In a toy's gearbox the motor lies lengthwise and the gears turn crosswise. This gear turns the corner and gives the first 3:1 reduction.

- Input: a pinion of 8 teeth, module 0.5, tip radius 2.6 mm. Its axis crosses this gear's axis at right angles; call the crossing x = 0. The pinion's teeth lie 4.3 to 9 mm from this gear's axis.
- Output: a 30-tooth spur wheel, module 0.5, at 10.05 mm centres, with its teeth from x −1.2 to 0.8. The next reduction is again 3:1.
- It runs free on a fixed steel pin, 2 mm across, between bosses at x −1.75 and 4.15.
- A neighbouring boss limits it to 15.5 mm across.
- Speed 2,670 rpm; torque up to 2.5 mN m, when an overload clutch further on slips. Greased, indoors.
- 200,000 a year.

Two 3:1 steps meet here, so the gear carries 24 teeth on its face for the motor and a 10-tooth pinion for the next wheel. Moulding both in one piece of acetal avoids a joint, and acetal runs well on a greased steel pin.

The disc is 14 mm across and 1.2 mm thick, with its face at x 2.9. That clears the motor pinion's tips by 0.3 mm. The face teeth are 1.15 mm high and as wide, and stand between radii of 5.8 and 6.95 mm, well within the pinion's length. They have the straight flanks of a rack at about 20°, to suit the pinion's involute.

At 2.5 mN m a face tooth carries about 0.4 N, which bends its root with only 2 MPa, and a pinion tooth carries 1 N. Wear matters more than strength.

The spur pinion runs from x −1.4 to 2.9 and covers the next wheel's full width. The bore is 2.1 mm.

The part in CadQuery (millimetres):

```python
"""Crown wheel, drawn along z, which is the brief's x."""

import math
import cadquery as cq

LEAD_IN = 0.3
MODULE = 0.5
CROWN_TEETH = 24
PINION = 10
SHIFT = 0.35
BACKLASH = 0.06
CROWN_X = (-1.4, 2.9, 4.1)
GEAR_PIN = 2


def polar(length, angle):
    return length * math.cos(math.radians(angle)), length * math.sin(math.radians(angle))


def gear(module, teeth, shift, addendum=1.0):
    """An involute outline with 20 degrees of pressure angle, a tooth on +x."""
    pitch, alpha, involute = module * teeth / 2, math.radians(20), lambda a: math.tan(a) - a
    base, root, tip = pitch * math.cos(alpha), pitch + module * (shift - 1.25), pitch + module * (shift + addendum)
    thick = module * (math.pi / 2 + 2 * shift * math.tan(alpha)) - BACKLASH
    half = lambda r: math.degrees(thick / (2 * pitch) + involute(alpha) - involute(math.acos(min(base / r, 1))))
    start = max(base, root)
    at = lambda r, side, k: polar(r, 360 * k / teeth + side * half(r))
    outline = cq.Workplane("XY").moveTo(*at(root, -1, 0))
    for k in range(teeth):
        if k:
            outline = outline.lineTo(*at(root, -1, k))
        if start > root:
            outline = outline.lineTo(*at(start, -1, k))
        outline = (
            outline.threePointArc(at((start + tip) / 2, -1, k), at(tip, -1, k))
            .lineTo(*at(tip, 1, k))
            .threePointArc(at((start + tip) / 2, 1, k), at(start, 1, k))
        )
        if start > root:
            outline = outline.lineTo(*at(root, 1, k))
    return outline.close()


low, face, back = CROWN_X
pitch = MODULE * CROWN_TEETH / 2
# The face teeth have a rack's straight flanks
tooth = (
    cq.Workplane("YZ")
    .workplane(offset=pitch - 0.2)
    .polyline([(-0.13, face - 1.15), (0.13, face - 1.15), (0.56, face), (-0.56, face)])
    .close()
    .extrude(1.15)
)

pinion = gear(MODULE, PINION, SHIFT, 0.85).extrude(face - low).translate((0, 0, low))
wheel = cq.Workplane("XY").workplane(offset=face).circle(pitch + 1).extrude(back - face).union(pinion)
for k in range(CROWN_TEETH):
    wheel = wheel.union(tooth.rotate((0, 0, 0), (0, 0, 1), 360 * k / CROWN_TEETH))

# The hole for the pin, with a chamfer at its mouth
radius = (GEAR_PIN + 0.1) / 2
socket = (
    cq.Workplane("XZ")
    .polyline([(0, low), (radius + LEAD_IN, low), (radius, low + LEAD_IN), (radius, back), (0, back)])
    .close()
    .revolve(360, (0, 0, 0), (0, 1, 0))
)

result = wheel.cut(socket)
```
